- Purpose: shroud the bolt heads on the outside of a flameproof door, so that they can't be knocked or turned without the proper key.
- Datum: centre of the door's outer face. The door is 500 wide and 370 high, with corners cut by 35 mm and rounded to 25.
- Sixteen M8 socket heads, 13 mm across and 8 high, stand at (±236; 0, ±77), (±222, ±158) and (0, ±110; ±172).
- Two 10.5 mm holes go through the door at (±165, 165), for the dowel pins on which it hangs while its bolts are out. They must be covered from outside.
- Keep clear: handles whose outer edges lie at ±202, and a box flange from −162 to 162 across and −132 to 122 in height.
- Outdoors, with rain and knocks.
- 120 a year.

A flat frame that follows the door's outline can shroud all sixteen heads in one piece. At 8 mm it is exactly as thick as an M8 head is high, so the heads end flush with its face. It carries no pressure, so laser-cut S235 is enough.

The opening is 428 x 284 mm. That leaves 12 mm beside the handles and 10 mm below the box's flange, and a band 43 mm wide at top and bottom. The band stays solid over the two dowel-pin holes and closes them.

Ten heads sit in 15 mm holes, 1 mm clear all round. The six at the sides sit in slots 18 mm wide that run out through the edge. The outer corners repeat the door's 35 mm cuts, so both edges line up for the weld.

The model, in CadQuery:

```python
"""Door rim. Shrouds the heads of the door bolts, as a flameproof cover must."""

import math
import cadquery as cq


def grid(xs, ys):
    return [(x, y) for x in xs for y in ys]


def corners(x, y):
    return grid((-x, x), (-y, y))


DOOR = (500, 370)
DOOR_CORNER = 35
DOOR_RIM_T = 8
DOOR_PANEL = (428, 284)
DOOR_SIDE_BOLTS = grid((-236, 236), (-77, 0, 77))
DOOR_END_BOLTS = corners(222, 158) + grid((-110, 0, 110), (-172, 172))


def octagon(w, h, cut, r):
    return (
        cq.Workplane("XY")
        .box(w, h, DOOR_RIM_T, centered=(True, True, False))
        .edges("|Z")
        .chamfer(cut)
        .edges("|Z")
        .fillet(r)
    )


rim = (
    octagon(*DOOR, DOOR_CORNER, 25)
    .cut(octagon(*DOOR_PANEL, 14, 8))
    .faces(">Z")
    .workplane(origin=(0, 0, 0))
    .pushPoints(DOOR_END_BOLTS)
    .hole(15)
    .pushPoints([(y + math.copysign(15, y), z) for y, z in DOOR_SIDE_BOLTS])
    .slot2D(48, 18)
    .cutThruAll()
)

result = rim
```
